Needed: a sealed cover for the encoder of a servo motor, which also brings out its cable. Heights are rearward from the end plate's outer face.
- End plate: recess 53.1 diameter and 1.7 deep, with a gasket to be held at 1.2 thick. M2.5 x 8 screws on a 44 circle; any angles clear of the ears at 0° and 190°.
- Inside: a 33.5 mm board up to 6.6, a connector up to 10.8, and a steel cup, 35.6 diameter and 9 deep, bonded to the roof.
- Cable: 6 mm, leaving radially at 90°, 6.5 up. It carries a crimped hexagon sleeve, 7 across flats and 3.5 long, which must resist pull and twist.
- Gland: M10 x 0.75 nut over a 9.1 mm rubber seal.
- Room: 27 mm high; 50 mm from the axis.
- It must fit one way only. IP65, about 95 °C.
- 50,000 a year.

Gland neck and cover are one moulding, which saves a joint to seal. PBT-GF30 V0 keeps its shape at 95 °C. One slide forms the neck and its bore, and the M10 x 0.75 thread is cut afterwards.

The cover is a 54 mm cup with 2 mm walls, and it ends 14.2 mm behind the plate. A lip enters the recess by 0.5 mm and the rim behind it lands on the plate, so the gasket is always held at 1.2 mm. Four towers take the screws in deep wells. With a 3 mm floor and the gasket's 1.2 mm, an M2.5 x 8 screw has 3.8 mm left for thread. They stand at 45°, 135°, 225° and 300°; the last is 15° out of square, so the cover fits one way.

Behind the outlet, a flat wall takes the crimped sleeve's pull and two cheeks stop it turning.

The part in CadQuery (millimetres):

```python
"""Encoder cover.

Z is the motor's axis and runs rearward; z = 0 is the lip's face, 0.5 mm inside the end plate's outer face.
BODY_L, MOTOR_L and sizes that end in _AT are measured from the motor's front flange face, 77.8 mm ahead of the end plate's outer face.
"""

import math
import cadquery as cq

EDGE = 0.3  # broken edges
BODY_L = 72
SHIELD_T = 5.8
RECESS_D, RECESS_DEPTH = 53.1, 1.7  # takes the cover and its gasket
MOTOR_L = 92
COVER_D = 54
COVER_EDGE_R = 1
COVER_WALL, COVER_PLAY = 2, 0.3
COVER_SCREW_CIRCLE, COVER_SCREW_ANGLES = 44, (45, 135, 225, 300)  # one is set aside, so that the cover fits one way
TOWER_W, TOWER_FLOOR, TOWER_BORE = 7.4, 3, 5
GASKET_SEATED = 1.2
OUTLET_AT = 84.3
OUTLET_TOP = 30.3
MOULD_DRAFT = 1
GLAND_NECK_D = 11.3
GLAND_NECK = 2.4  # no mould here unscrews, so the threads are cut, and the neck stops short of the nut for the tool to run out
GLAND_THREAD = 10
GLAND_TOP = 7
CABLE_FIT = 0.2  # free in the neck and tight in the seal
ANCHOR_L = 3.5
ANCHOR_WALL = 0.5
ANCHOR_PLAY, ANCHOR_CHEEK = 0.25, 1.2  # in the seat that keeps it from turning
FEEDBACK_D = 6
CLEARANCE = {2: 2.4, 2.5: 2.9, 3: 3.4}
WEB_TO = SHIELD_T - RECESS_DEPTH
CARRIER_AT = BODY_L + WEB_TO
COVER_AT = CARRIER_AT + GASKET_SEATED
COVER_L = MOTOR_L - COVER_AT
COVER_LIP = RECESS_DEPTH - GASKET_SEATED


def slope(degrees):
    return math.tan(math.radians(degrees))


def polar(radius, degrees):
    return radius * math.cos(math.radians(degrees)), radius * math.sin(math.radians(degrees))


COVER_SCREWS = [polar(COVER_SCREW_CIRCLE / 2, a) for a in COVER_SCREW_ANGLES]


def turned(plane, origin, points):
    """An outline of (radius, height) points, revolved about the plane's y axis."""
    return cq.Workplane(plane, origin=origin).polyline(points).close().revolve(360, (0, 0, 0), (0, 1, 0))


OUTLET = (0, OUTLET_TOP, OUTLET_AT - COVER_AT)
OUTLET_WALL = OUTLET_TOP - COVER_D / 2 + COVER_WALL + 0.7
SEAT_DRAFT = 0.6


def gland_neck(root):
    """Neck and thread along +Y, from root behind the outlet."""
    neck, r = GLAND_NECK_D / 2, GLAND_THREAD / 2
    spigot = turned("XY", OUTLET, [
        (0, -root), (neck + (root + GLAND_NECK) * slope(MOULD_DRAFT), -root), (neck, GLAND_NECK), (r, GLAND_NECK),
        (r, GLAND_TOP - EDGE), (r - EDGE, GLAND_TOP), (0, GLAND_TOP),
    ])
    return spigot.edges("%CIRCLE").filter(lambda e: abs(e.radius() - neck) < 1e-4).fillet(EDGE)


def gland_bore(cable, wall):
    """The cable's way through a neck and the wall behind it."""
    r, depth = (cable + CABLE_FIT) / 2, wall + 0.5
    return turned("XY", OUTLET, [
        (0, -depth), (r, -depth), (r + (depth + GLAND_TOP) * slope(0.6), GLAND_TOP), (0, GLAND_TOP),
    ])


def anchor_seat(cable, height, middle):
    """A flat and two cheeks for a cable's anchor. The flat is y = 0 at the height of the cable's middle; the room lies toward +Y."""
    gap = cable + 2 * ANCHOR_WALL + ANCHOR_PLAY
    growth = height * slope(SEAT_DRAFT)  # the seat is drawn at its top, where it is thickest
    flat = (height - middle) * slope(SEAT_DRAFT)
    cheek_l, back_l = ANCHOR_L + 1 + 2 * growth, 1.5 + 2 * growth
    cheek_x, cheek_y = (gap + ANCHOR_CHEEK) / 2, flat + ANCHOR_L - 0.5 - cheek_l / 2
    plan = (
        cq.Sketch()
        .push([(-cheek_x, cheek_y), (cheek_x, cheek_y)])
        .rect(ANCHOR_CHEEK + 2 * growth, cheek_l)
        .reset()
        .vertices(">Y")
        .fillet(0.4 + growth)
    )
    top = (0, 0, height)
    cheeks = cq.Workplane("XY", origin=top).placeSketch(plan).extrude(-height, taper=SEAT_DRAFT)
    back = (
        cq.Workplane("XY", origin=top)
        .center(0, flat - back_l / 2)
        .rect(gap + ANCHOR_CHEEK, back_l)
        .extrude(-height, taper=SEAT_DRAFT)
    )
    return back.union(cheeks)


def room_outline(z):
    """The room's section at z; its walls lean in."""
    roof, inner = COVER_L - COVER_WALL, COVER_D / 2 - COVER_WALL
    lean = z * slope(MOULD_DRAFT)
    return (
        cq.Sketch()
        .circle(inner + roof * slope(MOULD_DRAFT) - lean)
        .push(COVER_SCREWS)
        .circle(TOWER_W / 2 + lean, mode="s")
        .reset()
        .clean()
        .vertices()
        .fillet(1.2 - lean)
        .reset()
    )


def cover_room():
    """The inside of the cover, between its four screw towers."""
    roof = COVER_L - COVER_WALL
    seat = (
        anchor_seat(FEEDBACK_D, COVER_L, OUTLET[2])
        .rotate((0, 0, 0), (0, 0, 1), 180)
        .translate((0, OUTLET_TOP - OUTLET_WALL, 0))
    )
    return (
        cq.Workplane("XY")
        .placeSketch(room_outline(0), room_outline(roof).moved(cq.Location(cq.Vector(0, 0, roof))))
        .loft(ruled=True)
        .faces(">Z")
        .edges()
        .fillet(0.6)
        .cut(seat)
    )


def make_encoder_cover():
    r, lean, lip = COVER_D / 2, COVER_L * slope(MOULD_DRAFT), (RECESS_D - COVER_PLAY) / 2
    cover = turned("XZ", (0, 0, 0), [
        (0, 0), (lip - 0.2, 0), (lip, 0.2), (lip, COVER_LIP), (r + lean, COVER_LIP), (r, COVER_L), (0, COVER_L),
    ])
    return (
        cover.faces(">Z").edges().fillet(COVER_EDGE_R)
        .union(gland_neck(OUTLET_WALL))
        .cut(gland_bore(FEEDBACK_D, OUTLET_WALL))
        .cut(cover_room())
        .copyWorkplane(cq.Workplane("XY", origin=(0, 0, COVER_L)))
        .pushPoints(COVER_SCREWS)  # screw wells
        .circle(TOWER_BORE / 2 + 0.2)
        .cutBlind(-(COVER_L - TOWER_FLOOR), taper=MOULD_DRAFT)
        .pushPoints(COVER_SCREWS)
        .hole(CLEARANCE[2.5])
    )


result = make_encoder_cover()
```
